In each main joint of a robot arm, a hollow-faced output hub turns in a crossed-roller bearing of 80 × 120 × 16 mm, and this part holds the bearing's inner ring against the hub's shoulder. Taking the ring's free face as zero, the hub carries an M80 × 1.5 thread from 2 to 8 mm, a turning gear cup begins just past 8 mm, and the housing around has a 110 mm bore; the inner ring ends at 98.5 mm diameter and the standing outer ring begins at 99.5. The arm pushes along the axis with up to about 1 kN either way, in grease, and 900 are needed a year.

The job is a ring nut in a space 8 mm deep. I make it 7 mm thick, which leaves over a millimetre to the gear cup and engages about 5 mm of thread, some three turns. At 1 kN that thread is hardly loaded; what matters is that the nut can be pulled up firmly and stays so.

Nothing in the nut's shape locks it. The joint swings to and fro and the thrust reverses, so with a dry thread it could work loose and back off by over a millimetre, until it pressed on the gear cup, and the arm would have that much play. I therefore have the thread wiped free of oil and set with low-strength thread-locking sealant, kept out of the bearing and left to cure before the grease goes in. A pin spanner can still undo it.

The outside is 98 mm. A 2 mm chamfer on the clamping side brings the contact down to 94 mm, so the face presses on the inner ring and stays clear of the outer one.

A hexagon would not leave room for a socket inside the 110 mm bore. Four 4 mm holes on an 88 mm circle take a pin spanner from the open end instead. They go right through, so they are simple to drill in a jig.

It is turned and threaded from C45 tube, which saves boring out a solid bar. It lies in grease and needs no coating.

The model, in build123d:

```python
"""Hub nut."""

import math
from typing import NamedTuple
from build123d import *

LOW = (Align.CENTER, Align.CENTER, Align.MIN)
HIGH = (Align.CENTER, Align.CENTER, Align.MAX)
COARSE = {3: 0.5, 4: 0.7, 5: 0.8, 6: 1, 8: 1.25, 10: 1.5, 12: 1.75}


class Holes(NamedTuple):
    """Like holes that start on a face and run against its normal."""

    name: str
    face: Plane
    spots: list
    d: float
    depth: float
    kind: str = "drill"  # drill, tap, ream, bore (a fit) or mill (a clearance)
    head: tuple = ()  # counterbore: diameter, depth
    pitch: float = 0  # of a fine thread
    through: bool = False
    lead_in: bool = True  # of a bore

    @property
    def lead(self):
        return self.pitch or COARSE[self.d]

    @property
    def core(self):
        """The tap drill."""
        return round(10 * (self.d - self.lead)) / 10

    @property
    def drilled(self):
        """How deep the tap drill goes."""
        return self.depth + (0 if self.through else 2.5 * self.lead)


def polar(radius, angle):
    return radius * math.cos(math.radians(angle)), radius * math.sin(math.radians(angle))


def circle(diameter, count, start=0):
    return [polar(diameter / 2, start + 360 * k / count) for k in range(count)]


def up(z):
    return Plane.XY.offset(z)


LEAD_IN = 0.6
CHEEK_BEARING = (80, 120, 16, 99, 6.1)
HUB_NUT_T = 7  # it clamps the bearing's inner ring against the hub's shoulder; its thread is set with low-strength thread-locking sealant
HUB_NUT = [(CHEEK_BEARING[0] / 2, 0), (49, 0, 2), (49, HUB_NUT_T, LEAD_IN), (CHEEK_BEARING[0] / 2, HUB_NUT_T)]
HUB_NUT_HOLES = Holes("pin spanner", up(HUB_NUT_T), circle(88, 4), 4, HUB_NUT_T, through=True)


def broken(points):
    """An outline with its chamfers worked out; rounded corners keep their radius."""
    out = []
    for before, (r, z, *edge), after in zip(points[-1:] + points, points, points[1:] + points[:1]):
        if edge and edge[0] > 0:
            out += [(r + (p[0] - r) * edge[0] / math.dist(p[:2], (r, z)), z + (p[1] - z) * edge[0] / math.dist(p[:2], (r, z))) for p in (before, after)]
        else:
            out.append((r, z, *edge))
    return out


def outline(points, plane=Plane.XZ):
    """A closed sketch through the points."""
    points = broken(list(points))
    with BuildSketch(plane) as sketch:
        with BuildLine():
            Polyline(*[p[:2] for p in points], close=True)
        make_face()
        for x, y, radius in (p for p in points if len(p) > 2):
            fillet(sketch.vertices().sort_by_distance((x, y, 0))[0], -radius)
    return sketch.sketch


def drill(*sets):
    """Cuts sets of holes; a hole that goes through is carried on past curved faces."""
    for h in sets:
        past = 1.5 * h.through
        with Locations(*[h.face.location * Pos(*spot) for spot in h.spots]):
            with Locations((0, 0, -h.depth - past)):
                Cylinder(h.d / 2, h.depth + past + 1, align=LOW, mode=Mode.SUBTRACT)
            if h.kind == "tap" and not h.through:
                Cylinder(h.core / 2, h.drilled, align=HIGH, mode=Mode.SUBTRACT)
            if h.head:
                Cylinder(h.head[0] / 2, h.head[1], align=HIGH, mode=Mode.SUBTRACT)
            if h.kind == "bore" and h.lead_in:
                Cone(h.d / 2, h.d / 2 + LEAD_IN, LEAD_IN, align=HIGH, mode=Mode.SUBTRACT)


def turned(points, *holes):
    with BuildPart() as piece:
        revolve(outline(points), Axis.Z)
        drill(*holes)
    return piece.part


result = turned(HUB_NUT, HUB_NUT_HOLES)
```
